500 plate dispensers a year need a deck that carries the plate carriage and keeps liquid from the motor and electrics below. x is measured from the middle, y back from the deck's front face, heights from its top.

- Housing: 309 mm wide, with a 14 mm ledge along each side to rest on. Its front edge lies 17 mm down.
- Rear wall at y 128.5, with a 3 mm foam strip that must be squeezed to 2 mm.
- Carriage end blocks stand beyond x ±143: M3 screws at (±147.5, 59), 3 mm dowels at (150, 105) and (-150, 13). The drive pushes with 12.5 N.
- Motor below, at (-60, 75.1): M3 screws on a 26 mm square. Its 48 mm seal housing stands on the deck on a flat face, centred by a 14 mm spigot.
- Waste tank in front: M3 screws at x -142 and -41, 6.5 mm down.
- A spilled plate, 50 ml, must stay on the deck. It is wiped up with ethanol.

Holding 50 ml on a surface full of fixings asks for a shallow basin with flat borders. The deck is a laser-cut blank of 1.5 mm DC01 steel, pressed in one draw, with the front lip bent down and the whole powder coated.

The recess measures 277 x 110 x 3 mm. With its 45° walls that is 274 x 107 x 3 = 88 ml, less 5 ml for the motor's seal housing. The sloped walls and rounded rims keep the draw gentle and leave no sharp corner to wipe out.

The recess ends at x ±138.5 and its rounding at about ±140, so the end blocks stand on flat sheet. The housing's ledges, which reach in to ±140.5, also meet flat sheet, with 0.5 mm to spare. A recess to ±140 would hold 1 ml more, but its rounding would reach ±141.5, over the ledges, and their edges would hold the deck up by 0.2 mm. Holes are pierced after the draw, which would otherwise shift them. Those for dowels and spigot are only 0.1 mm over size, as they set the distance between pinion and rack. Powder, at some 0.07 mm a side, would close them by 0.14 mm, so these three are plugged while the deck is coated.

The rear edge ends at y 126.5, which presses the foam by 1 mm. The 17 mm lip stiffens the front and takes two clinched nuts for the tank.

The model, in FreeCAD:

```python
"""Deck. Its front face lies at y = -125 and its top at z = 59."""

import math
import FreeCAD as App
import Part
from FreeCAD import Vector

SHEET = 1.5
HALF = 154.5
FRONT = -125
LIP_Z = 42
DECK_Z = 59
WALL_Y = 3.5  # rear wall's face
SPILL_X, SPILL_Y, SPILL_DEEP = 138.5, (-118, -8), 3  # its rounding stays clear of the housing's ledges, which reach in to x = 140.5
DECK_END = WALL_Y - 2
CLINCH_D = 4.2  # seat of an M3 clinch nut
MID_Y = -66
DOWEL_D = 3
RAIL_D = 5
BLOCK_SCREW_X = 147.5
BLOCK_DOWEL = (150, 46)
MODULE = 0.8
TEETH = 36
PINION_X = -60
RACK_PITCH_Y = RAIL_D / 2 - MODULE
PINION_Y = MID_Y + RACK_PITCH_Y + MODULE * TEETH / 2
SPIGOT_D = 14
CARRIER_MOTOR = dict(side=35, length=34, pitch=26, deep=4, shaft=22, flat=10)  # NEMA 14
TANK_SCREW_X = (-142, -41)
TANK_SCREW_Z = 52.5
UP = Vector(0, 0, 1)
FORE = Vector(0, -1, 0)


def grid(length, width, x=0, y=0):
    return [(x + i * length / 2, y + j * width / 2) for i in (-1, 1) for j in (-1, 1)]


def rect(x, y, z, radius):
    """A rounded rectangle from x[0] to x[1] and from y[0] to y[1], at height z."""
    left, right = x[0] + radius, x[1] - radius
    low, high = y[0] + radius, y[1] - radius
    centres = [(right, high), (left, high), (left, low), (right, low)]
    arcs = [
        Part.makeCircle(radius, Vector(cx, cy, z), UP, 90 * i, 90 * i + 90)
        for i, (cx, cy) in enumerate(centres)
    ]
    edges = []
    for arc, following in zip(arcs, arcs[1:] + arcs[:1]):
        edges += [arc, Part.makeLine(arc.Vertexes[-1].Point, following.Vertexes[0].Point)]
    return Part.Wire(edges)


def holes(places, d, depth, axis=UP):
    """Cylinders that go down from the places, against the axis."""
    return [Part.makeCylinder(d / 2, depth, Vector(*place), axis * -1) for place in places]


def spill_edges(form, z):
    """The spill tray's edges at height z, clear of the deck's sides."""
    return [
        e for e in form.Edges
        if all(abs(v.Z - z) < 0.001 and abs(v.X) < HALF - 1 for v in e.Vertexes)
    ]


def deck_form(t):
    """All that lies t or more under the deck's face."""
    top = DECK_Z - t
    foot = top - SPILL_DEEP
    form = Part.makeBox(2 * HALF, DECK_END - FRONT - t, top - LIP_Z, Vector(-HALF, FRONT + t, LIP_Z))
    nose = Vector(0, FRONT + t, top)
    form = form.makeFillet(2 * SHEET - t, [e for e in form.Edges if (e.CenterOfMass - nose).Length < 0.01])

    grow = t * math.tan(math.radians(22.5))
    wires = []
    for z, out in ((top, grow), (foot, grow - SPILL_DEEP)):  # 45 degree walls
        wires.append(rect((-SPILL_X - out, SPILL_X + out), (SPILL_Y[0] - out, SPILL_Y[1] + out), z, 9 + out))
    form = form.cut(Part.makeLoft(wires, True, True))

    form = form.makeFillet(2 * SHEET - t + 0.5, spill_edges(form, top))
    return form.makeFillet(SHEET + t + 0.5, spill_edges(form, foot))


deck = deck_form(0).cut(deck_form(SHEET))
floor = DECK_Z - SPILL_DEEP
cuts = holes([(PINION_X, PINION_Y, floor)], SPIGOT_D + 0.1, SHEET)
cuts += holes([(s * BLOCK_DOWEL[0], MID_Y + s * BLOCK_DOWEL[1], DECK_Z) for s in (-1, 1)], DOWEL_D + 0.1, SHEET)
cuts += holes([(x, y, floor) for x, y in grid(*[CARRIER_MOTOR["pitch"]] * 2, PINION_X, PINION_Y)], 3.4, SHEET)
cuts += holes([(s * BLOCK_SCREW_X, MID_Y, DECK_Z) for s in (-1, 1)], 3.4, SHEET)
cuts += holes([(x, FRONT, TANK_SCREW_Z) for x in TANK_SCREW_X], CLINCH_D, SHEET, FORE)

result = deck.cut(cuts)
Part.show(result)
```
